Inside a drum microphone's wire grille we need a layer that stops breath, wind from the drum and dirt while letting sound through. Datum is the brass floor at the grille's foot.

The mesh is 37.2 mm across inside, and closed at the top by a dome 33.8 mm above the datum with a 12.8 mm corner radius. Near the foot the mesh narrows to 35.2 mm. The capsule, 29.2 mm across, reaches 22.2 mm above the datum and floats on rubber; it must never be touched, or knocks will get into the sound. The grille is soldered up first, so the piece goes in afterwards through a 30 mm hole at the foot. It should stay in without glue and come out for washing. Plan on 20,000 a year.

Open-cell foam lets sound through, breaks up moving air, and folds small enough to go in through the 30 mm hole and spring back.

There is 4.0 mm between mesh and capsule at the side. I make the wall 3.2 mm, which leaves about 0.7 mm of free air round the capsule, far more than a floating capsule sags.

The outside follows the mesh: 37.2 mm across, with the same 12.8 mm corner under the dome. The open end stands on the brass floor. There the foam is 36.9 mm across and the mesh only 35.2 mm, so the narrowing squeezes the foot and holds the liner without glue.

It is one deep cup, pressed to shape in a hot mould. A flat sheet rolled up would leave a seam and creases under the dome. The inside narrows by 0.3 mm in radius towards the top, so it draws off the core.

The part in CadQuery (millimetres):

```python
"""Liner. It stands on the brass floor, which lies at z = 1.2 here, and the mesh's narrowing squeezes its foot."""

import cadquery as cq

MESH_R = 19.8
MESH_FOOT = 1.2
MESH_WAIST = 10
NOSE = 36.2
NOSE_R = 14
WIRE_D = 0.6
BAND_AT = 16.5
LINER_T = 3.2
MESH_T = 2 * WIRE_D

r, top, inside = MESH_R - MESH_T, NOSE - MESH_T, MESH_T + LINER_T

outline = (
    cq.Sketch()
    .polygon(
        [
            (0, top),
            (r, top),
            (r, BAND_AT),
            (r - 0.05, MESH_WAIST - 2),
            (r - 0.15, MESH_FOOT),
            (MESH_R - inside, MESH_FOOT),
            (MESH_R - inside - 0.3, NOSE - inside),
            (0, NOSE - inside),
            (0, top),
        ]
    )
    .vertices(cq.selectors.NearestToPointSelector((r, top, 0)))
    .fillet(NOSE_R - MESH_T)
    .reset()
    .vertices(cq.selectors.NearestToPointSelector((MESH_R - inside - 0.3, NOSE - inside, 0)))
    .fillet(NOSE_R - inside)
    .reset()
)

liner = cq.Workplane("XZ").placeSketch(outline).revolve(360, (0, 0, 0), (0, 1, 0))

result = liner
```
